We need 75 swinging arms a year for a fast pick robot. Each is driven by a gearhead flange with an 80 mm outside register, eight M6 threads on 63 mm, 13 mm deep, and a 6 mm pin hole on the same circle at 202.5°. At 210 mm from the axis the arm holds a 12 mm bar parallel to it. Two ropes pull on the bar's ends, 70 mm either side of a plane that lies 9 mm in front of the flange's face. The wall behind the arm is 9 mm back from that face.

The arm swings from 40° above level to 85° below. Two 40 mm rubber stops, centred 95 mm from the axis at 82.1° above and 127.1° below level, must catch its edges 3° beyond that range. Peak torque is 170 Nm. Keep the inertia low.

Peak torque puts 810 N on the tip. I mill the arm from 24 mm 6061 plate, centred on the ropes' plane. A 3 mm deep register takes the flange and leaves 6 mm to the wall behind.

The outline tapers from a 52 mm hub radius to 15 mm at the tip; these straight edges meet the stops at the wanted angles. Contact is about 70 mm out along the arm, so the pocket starts only at 100 mm and the arm is solid where it is struck. The pocket leaves 4 mm walls and floor, and its inner end sees about 11 MPa.

Register, hub recess and pocket open to one side, the screw heads' seats to the other: two set-ups, and two more for the cross holes at the tip. The register centres the arm, and a diamond pin only clocks it. At the tip, the bar's reamed hole is crossed by a 3 mm pin hole and an M5 thread.

The model, in CadQuery:

```python
"""Arm."""

from math import asin, cos, degrees, radians, sin, tan
import cadquery as cq

CLEAR = {3: 3.4, 4: 4.5, 5: 5.5, 6: 6.6, 8: 9, 10: 11, 12: 13.5}  # ISO 273 medium
REAM_RUNOUT = 1  # mm past the reamer
LEAD_IN, MOUTH = 0.5, 0.3  # chamfers on seats and spigots, and on reamed holes
COLLAR_SEAT_OVER = 3
COLLAR_SEAT_DEPTH = 1.2


def tight(d):
    """The reamer that grips an m6 dowel."""
    return round(d - (0.02 if d <= 6 else 0.03), 2)


def ring_of(d, count, first=0):
    return [(d / 2 * cos(radians(first + 360 * k / count)), d / 2 * sin(radians(first + 360 * k / count))) for k in range(count)]


ARM_LENGTH = 210
BRACKET_Z, BRACKET_T = 18, 20
OUTPUT_D, OUTPUT_OUT, OUTPUT_BOLTS, OUTPUT_DOWEL = 80, 29, ring_of(63, 8), ring_of(63, 1, 202.5)[0]  # bolt circle and register of ISO 9409-1-63
ARM_T, ARM_HUB_R, ARM_TIP_R, ARM_WALL, ARM_POCKET_R = 24, 52, 15, 4, 6.5
ARM_POCKET, ARM_RECESS, ARM_RECESS_DEPTH, ARM_EYE, ARM_SEAT = (100, 186), 44, 18, 12, 6.5  # solid where it meets its buffers
ARM_REGISTER = ARM_T / 2 - (BRACKET_Z + BRACKET_T - OUTPUT_OUT)
ARM_TAPER = degrees(asin((ARM_HUB_R - ARM_TIP_R) / ARM_LENGTH))
CROSSBAR_D = 12


def arm_blank():
    s, c = sin(radians(ARM_TAPER)), cos(radians(ARM_TAPER))
    hub, tip = (ARM_HUB_R * s, ARM_HUB_R * c), (ARM_LENGTH + ARM_TIP_R * s, ARM_TIP_R * c)
    return (
        cq.Workplane("XY", origin=(0, 0, -ARM_T / 2))
        .moveTo(*hub)
        .threePointArc((-ARM_HUB_R, 0), (hub[0], -hub[1]))
        .lineTo(tip[0], -tip[1])
        .threePointArc((ARM_LENGTH + ARM_TIP_R, 0), tip)
        .close()
        .extrude(ARM_T)
    )


def arm_pocket(x0, x1):
    half0, half1 = ((ARM_HUB_R - ARM_WALL) / cos(radians(ARM_TAPER)) - x * tan(radians(ARM_TAPER)) for x in (x0, x1))
    return (
        cq.Workplane("XY", origin=(0, 0, ARM_WALL - ARM_T / 2))
        .polyline([(x0, -half0), (x1, -half1), (x1, half1), (x0, half0)])
        .close()
        .extrude(ARM_T - ARM_WALL)
        .edges("|Z")
        .fillet(ARM_POCKET_R)
    )


# register, recess and eye, turned about the hub axis
top = ARM_T / 2
register_floor = top - ARM_REGISTER
recess_floor = top - ARM_RECESS_DEPTH
hub_bore = (
    cq.Workplane("XZ")
    .polyline([
        (0, -top),
        (ARM_EYE / 2, -top),
        (ARM_EYE / 2, recess_floor),
        (ARM_RECESS / 2, recess_floor),
        (ARM_RECESS / 2, register_floor),
        (OUTPUT_D / 2, register_floor),
        (OUTPUT_D / 2, top - LEAD_IN),
        (OUTPUT_D / 2 + LEAD_IN, top),
        (0, top),
    ])
    .close()
    .revolve(360, (0, 0), (0, 1))
)

part = arm_blank().cut(hub_bore).cut(arm_pocket(*ARM_POCKET))

# output bolts, with their heads sunk in the underside
part = (
    part.copyWorkplane(cq.Workplane("YX", origin=(0, 0, -top)))
    .pushPoints(OUTPUT_BOLTS)
    .cboreHole(CLEAR[6], 11, ARM_SEAT)
)

# output dowel, below its collar seat
collar_seat = (
    cq.Workplane("XY", origin=(0, 0, register_floor))
    .pushPoints([OUTPUT_DOWEL])
    .circle((6 + COLLAR_SEAT_OVER) / 2)
    .extrude(-COLLAR_SEAT_DEPTH)
)
part = (
    part.cut(collar_seat)
    .copyWorkplane(cq.Workplane("XY", origin=(0, 0, register_floor - COLLAR_SEAT_DEPTH)))
    .pushPoints([OUTPUT_DOWEL])
    .cskHole(tight(6), tight(6) + 2 * MOUTH, 90, depth=8 + REAM_RUNOUT)
)

# crossbar, with its cross pin and set screw
part = (
    part.copyWorkplane(cq.Workplane("XY", origin=(0, 0, top)))
    .pushPoints([(ARM_LENGTH, 0)])
    .cskHole(CROSSBAR_D, CROSSBAR_D + 2 * MOUTH, 90)
)
cross_pin = cq.Workplane("XZ", origin=(ARM_LENGTH, 0, 0)).circle(3 / 2).extrude(ARM_TIP_R + 0.5, both=True)
set_screw = (
    cq.Workplane("YZ", origin=(ARM_LENGTH + ARM_TIP_R, 0, 0))
    .circle(5 / 2)
    .extrude(-(ARM_TIP_R - CROSSBAR_D / 2 + 1))
)

result = part.cut(cross_pin).cut(set_screw)
```
